Each leg of the exoskeleton hangs from the pelvis by this piece, which also takes the hip drive's torque: 100 N m at peak, in the plane of the swing. All sizes are from the hip axis and the drive's inner face, upward and inboard.

- Drive output, 6 mm inboard: a 70 mm pilot 2 mm proud, six M6 threads on 54 mm at 30° and every 60° from straight down, and a 5 mm dowel at 0°, 4 mm proud. Screws are M6 × 16, put in from inboard.
- Stop lug, fixed to the drive's housing and swinging with the thigh: 6 mm wide on a 41 mm radius, ±14° to the centres of its round ends, standing 4 mm into your face; a toe on it, ±5.4° likewise, stands 7.2 mm in. At mid-swing it points straight down; the swing is 75° each way, with a 7 × 3 mm urethane disc at each end.
- Pelvis arm: a vertical face, 95 to 145 mm up, 15 mm inboard at the axis's height. Four M6 × 25 screws come through 17 mm of metal at 107 and 133 mm up, 16 mm fore and aft.

The leg's plane leans 1° inward toward the foot. 120 a year, the same for left and right.

Two flat faces 1° apart settle the shape: a 12 mm plate that lies in the leg's plane, with a seat for the arm milled at 1° into its inner side. The seat is 1.3 mm deep at its lower edge and 0.5 at the top. At least 10.7 mm of metal remains for the 8 mm of thread that each arm screw reaches.

Twelve millimetres is also what the joint needs: 6 for a sunk screw head, 4 under it and 2 for the pilot.

The neck is 40 mm wide, so 100 N m gives 100,000 / 3,200 = 31 MPa. Above it the plate widens to 60 mm round the four screws. I use 7075 because the stop's 2.4 kN lands on the end of a groove.

That groove is 7 mm wide and 7.5 deep and reaches 88.4° each way to the centres of its round ends. It lies in a brim 92 mm across and is closed at both ends.

The part in build123d (millimetres):

```python
"""Hip bracket. The origin is on the hip axis, at the drive's inner face; x runs down the leg's plane and z outboard, so up and inboard are negative."""

import math
from build123d import *

def polar(radius, angle, about=(0, 0)):
    return about[0] + radius * math.cos(math.radians(angle)), about[1] + radius * math.sin(math.radians(angle))


def bolt_circle(diameter, count, start=0):
    return [polar(diameter / 2, start + 360 * k / count) for k in range(count)]


def pairs(xs, y):
    return [(x, side * y) for x in xs for side in (-1, 1)]


def symmetric(half):
    """An outline is a list of discs (x, y, radius) that a taut string runs round, anticlockwise; a negative radius is hollow. This adds the half beyond the x axis."""
    return half + [(x, -y, r) for x, y, r in reversed(half) if y]


HIP_X = 190
CANT = 1  # each leg's plane leans inward
PLUMB = Rot(0, -CANT, 0)  # from a leg's plane back to upright
CLEARANCE = {3: 3.4, 4: 4.5, 5: 5.5, 6: 6.6}
LEAD_IN = 0.5
SLIP = 0.04
EDGE_BREAK = 0.25  # on cut edges that a hand meets
DOWEL_D = 5
OUTPUT_Z, HUB_Z, BAR_W, BAR_T = -6, -8, 40, 12
BAR_Z = OUTPUT_Z - BAR_T
FLANGE_D, FLANGE_SCREWS, FLANGE_DOWEL = 80, bolt_circle(54, 6, 30), [(27, 0)]
ROLLER_BORE = 70
HIP_STOPS = (-30, 120)
BRIM_D, BRIM_Z, STOP_R, GROOVE_W, GROOVE_Z = 92, -15.5, 41, 7, -13.5
LUG_W = 6
LUG_REACH = 14
LUG_PLAY = 0.05
NECK_FILLET = (-41, BAR_W / 2 + 10, -10)
BRIM = symmetric([(0, 0, BRIM_D / 2), (-48, *NECK_FILLET[1:]), (-52, BAR_W / 2 - 4, 4)])
ARM_X = 175
ARM_Z = 120
ARM_H = 50
HIP_BRACKET = symmetric([(0, 0, FLANGE_D / 2), NECK_FILLET, (-58, 60, -40), (-98, -10, 40), (-139, 24, 6)])
ARM_ROW = 13
BRACKET_SCREWS = pairs([-16, 16], ARM_ROW)
BELOW, ABOVE = (Align.CENTER, Align.CENTER, Align.MAX), (Align.CENTER, Align.CENTER, Align.MIN)
CUT = Mode.SUBTRACT


def top(z):
    return Plane.XY.offset(z)


def under(z):
    return Plane((0, 0, z), (1, 0, 0), (0, 0, -1))


def upright(face):
    return Plane(PLUMB * face.location)


def spots(face, points=((0, 0),)):
    return [face.location * Pos(x, y) for x, y in points]


def headings(discs):
    """The direction of the straight from each disc to the next."""
    return [math.atan2(b[1] - a[1], b[0] - a[0]) - math.asin((b[2] - a[2]) / math.dist(a[:2], b[:2])) for a, b in zip(discs, discs[1:])]


def wrap(disc, arrive, leave):
    """The angle through which the line turns on a disc."""
    return (leave - arrive) % math.tau if disc[2] > 0 else -((arrive - leave) % math.tau)


def rim(disc, heading, aside=0, z=0):
    return Vector(disc[0] + (disc[2] + aside) * math.sin(heading), disc[1] - (disc[2] + aside) * math.cos(heading), z)


def course(discs, aside, z):
    """Straights and arcs in turn, that far to the right of the discs."""
    ways, edges = headings(discs), []
    for k, way in enumerate(ways):
        if k:
            turn = wrap(discs[k], ways[k - 1], way)
            edges.append(Edge.make_three_point_arc(*(rim(discs[k], ways[k - 1] + turn * f, aside, z) for f in (0, 0.5, 1))))
        edges.append(Edge.make_line(rim(discs[k], way, aside, z), rim(discs[k + 1], way, aside, z)))
    return edges


def outline(discs, z=0, grow=0):
    return Face(Wire(course(discs + discs[:2], grow, z)[:-1]))


def drilled(face, points, d, depth, mouth=0):
    with Locations(*spots(face, points)):
        Cylinder(d / 2, depth, align=BELOW, mode=CUT)
        if mouth:
            Cone(d / 2, d / 2 + mouth, mouth, align=BELOW, mode=CUT)


def seat(face, d, depth):
    drilled(face, [(0, 0)], d, depth, LEAD_IN)


def counterbored(face, points, m, depth, head, mouth=0):
    drilled(face, points, CLEARANCE[m], depth)
    drilled(face, points, {4: 8, 6: 11}[m], head, mouth)  # ISO 4762


def stop_arc(reach, wide, z):
    """A round-ended arc that reaches so many degrees each way. At the middle of the swing, lug and groove lie opposite the link's neck."""
    with BuildSketch(top(z)) as arc:
        SlotArc(CenterArc((0, 0), STOP_R, -reach, 2 * reach, mode=Mode.PRIVATE), wide)
    return arc.sketch


def groove_reach(stops):
    return (stops[1] - stops[0]) / 2 + LUG_REACH + math.degrees((LUG_PLAY - (GROOVE_W - LUG_W) / 2) / STOP_R)


def joint_flange(stops):
    extrude(outline(BRIM, BRIM_Z), OUTPUT_Z - BRIM_Z)
    extrude(stop_arc(groove_reach(stops), GROOVE_W, GROOVE_Z), OUTPUT_Z - GROOVE_Z, mode=CUT)
    seat(top(OUTPUT_Z), ROLLER_BORE + SLIP, OUTPUT_Z - HUB_Z)
    counterbored(under(BAR_Z), FLANGE_SCREWS, 6, BAR_T, 6, EDGE_BREAK)
    drilled(top(HUB_Z), FLANGE_DOWEL, DOWEL_D + 0.1, 5)


ARM_SEAT, ARM_THREADS = upright(under(ARM_X - HIP_X)), [(z - ARM_Z, y) for y, z in BRACKET_SCREWS]

with BuildPart() as bracket:
    extrude(outline(HIP_BRACKET, BAR_Z), BAR_T)
    joint_flange(HIP_STOPS)
    with Locations(*spots(ARM_SEAT, [(-ARM_Z - ARM_H / 2, 0)])):  # the arm's seat sets the leg's lean
        Box(2 * ARM_H, FLANGE_D, BAR_T, align=ABOVE, mode=CUT)
    drilled(ARM_SEAT, ARM_THREADS, 6, BAR_T)

result = bracket.part
```
